This piece carries the track of a 23 kg sliding leaf on two door posts and closes the wall behind it. Positions are from the middle between the posts, the floor and the wall's front face, in mm.
- Posts: faces 1.5 behind the wall face, M6 nuts at ±648, heights 2,050 and 2,166; their skins end at 2,010.
- Track, height 2,166: M6 at -800, -324, 0 and 324, and through to the left post at -648. Closer: M6 at 527 and 597.
- Stops: M6 at -722 and -700, height 2,098; at 290 and 312, height 2,118.
- Earth lead: M4 at 715, height 2,204.
- Cover: from -945 to 737, inside 62.5 deep, underside of its top at 2,226.5; M4 screws 52 forward at -621, -321, 113 and 413, the inner two passing through to brackets below.

The leaf's top is at 2,052. It hangs 26.5 forward and runs out under the left end, its weight up to 171 beyond the post.

A shallow tray in 2 mm S235 does both jobs: its back carries the track, and its top and end flanges carry the cover. It is laser cut, folded and powder coated. The coat insulates, so the front is masked bare, 12 across, around the earth lead's hole and around the post screws' holes at -648 (height 2,050) and 648 (both heights). Toothed washers on these seats bond the leaf's lead and the plate to the posts.

The back runs from 2,019, just above the post skins, to 2,226.5. With the leaf open, 230 N acts 171 outside the left post, or 39 N·m. On a back 207 high and 2 thick that is under 3 MPa. The leaf also hangs about 27 forward of the sheet, which twists it with 6 N·m. The flanges stiffen it, and screws at two heights on each post hold it upright.

The end flanges start at 2,062, so the leaf passes 10 below them. They reach forward to the inside of the cover's front and support its ends.

Two millimetres hold barely two turns of an M6 thread, so the track, closer and stops screw into clinch nuts. M4 clinch nuts take the lead and the cover's outer screws; the inner two pass through plain holes.

The part in CadQuery (millimetres):

```python
"""Track plate.

The origin is at the plate's mid-length, 104 left of the middle between the posts,
at the track's height, 2166 above the floor, and on the wall's front face.
X points right, Y back and Z up.
"""

import cadquery as cq

T = 1.5  # panels
BEND_R = 3  # inside radius of their bends; thicker sheet is bent to its own thickness
HEAVY_T = 8
CLEAR = {3.5: 4, 4: 4.5, 4.2: 4.5, 5: 5.5, 6: 6.6, 8: 9}
CLINCH = {4: (5.4, 7.9, 2), 6: (8.7, 11, 4)}  # shank, body, height
UPRIGHT_X = 648
UPRIGHT_H = 2355
NARROW = 89
HALF_W = UPRIGHT_X + NARROW
JAMB_R = UPRIGHT_X - NARROW
LOWER_H = 127
LOWER_Z = UPRIGHT_H - LOWER_H
COVER_L = 1682
COVER_D = 64
COVER_X = HALF_W - COVER_L / 2
COVER_SCREW_Y = -52
COVER_SCREWS_X = (-517, -217, 217, 517)  # the outer two go into the track plate, the inner two through it into the brackets below
PLATE_Z, PLATE_END_Z, PLATE_SCREW_Z = 2019, 2062, 2050
PLATE_T = 2
PLATE_HALF = COVER_L / 2 - BEND_R - PLATE_T
LEAF_W = 975
LEAF_H = 2000
LEAF_Z = 52
STROKE = 900
STRIKE_LAP = 9.5
LEAF_X = JAMB_R + STRIKE_LAP - LEAF_W / 2
LEAF_TOP = LEAF_Z + LEAF_H
CARRIAGE_X = LEAF_X + 164
TRACK_Z = 2166
TRACK_SCREWS_X = (-800, -324, 0, 324)
BUFFER_L = 15
STOP_REACH = HEAVY_T / 2 + BUFFER_L
STOP_SHUT, STOP_OPEN = CARRIAGE_X + STOP_REACH, CARRIAGE_X - STOP_REACH - STROKE
STOP_Z = LEAF_TOP + 56
DAMPER_Z = 10
STOP_SCREWS_X = (26, 48)
REEL_X = 562
REEL_SCREW_X = 35
LEAD_FRAME_X = 715
LUG_Z = 38
LEAD_Z = TRACK_Z + LUG_Z
TRACK_NUTS_X = [*TRACK_SCREWS_X, REEL_X - REEL_SCREW_X, REEL_X + REEL_SCREW_X]
PLATE_NUTS = [(x, TRACK_Z) for x in TRACK_NUTS_X]
PLATE_NUTS += [(stop + side * x, STOP_Z + side * DAMPER_Z) for side, stop in ((-1, STOP_OPEN), (1, STOP_SHUT)) for x in STOP_SCREWS_X]
PLATE_SCREWS = [(-UPRIGHT_X, PLATE_SCREW_Z), (UPRIGHT_X, PLATE_SCREW_Z), (UPRIGHT_X, TRACK_Z)]

top, low, front, end = LOWER_Z - T - TRACK_Z, PLATE_END_Z - TRACK_Z, T - COVER_D, COVER_L / 2
bottom = PLATE_Z - TRACK_Z
back = T - PLATE_T  # front face of the upright sheet
outer_r = BEND_R + PLATE_T

# upright sheet with its top leaf
plate = (
    cq.Workplane("YZ")
    .moveTo(T, bottom)
    .lineTo(T, top - outer_r)
    .tangentArcPoint((T - outer_r, top), relative=False)
    .lineTo(front + BEND_R, top)
    .lineTo(front + BEND_R, top - PLATE_T)
    .lineTo(T - outer_r, top - PLATE_T)
    .tangentArcPoint((back, top - outer_r), relative=False)
    .lineTo(back, bottom)
    .close()
    .extrude(PLATE_HALF, both=True)
)

# the leaf runs out under the ends
end_h = top - outer_r - low
inside = (
    cq.Workplane("XY", origin=(0, front, low))
    .box(2 * (end - PLATE_T), back - front, end_h, centered=(True, False, False))
    .edges("|Z").edges(">Y").fillet(BEND_R)
)
ends = (
    cq.Workplane("XY", origin=(0, front, low))
    .box(2 * end, COVER_D, end_h, centered=(True, False, False))
    .edges("|Z").edges(">Y").fillet(outer_r)
    .cut(inside)
)
plate = plate.union(ends)

for places, d in (([*PLATE_SCREWS, (-UPRIGHT_X, TRACK_Z)], CLEAR[6]), (PLATE_NUTS, CLINCH[6][0]), ([(LEAD_FRAME_X, LEAD_Z)], CLINCH[4][0])):
    plate = plate.cut(
        cq.Workplane("XZ", origin=(0, T, 0))
        .pushPoints([(x - COVER_X, z - TRACK_Z) for x, z in places])
        .circle(d / 2)
        .extrude(PLATE_T)
    )
for places, d in ((COVER_SCREWS_X[::3], CLINCH[4][0]), (COVER_SCREWS_X[1:3], CLEAR[4])):
    plate = plate.cut(
        cq.Workplane("XY", origin=(0, 0, top))
        .pushPoints([(x, COVER_SCREW_Y) for x in places])
        .circle(d / 2)
        .extrude(-PLATE_T)
    )

result = plate
```
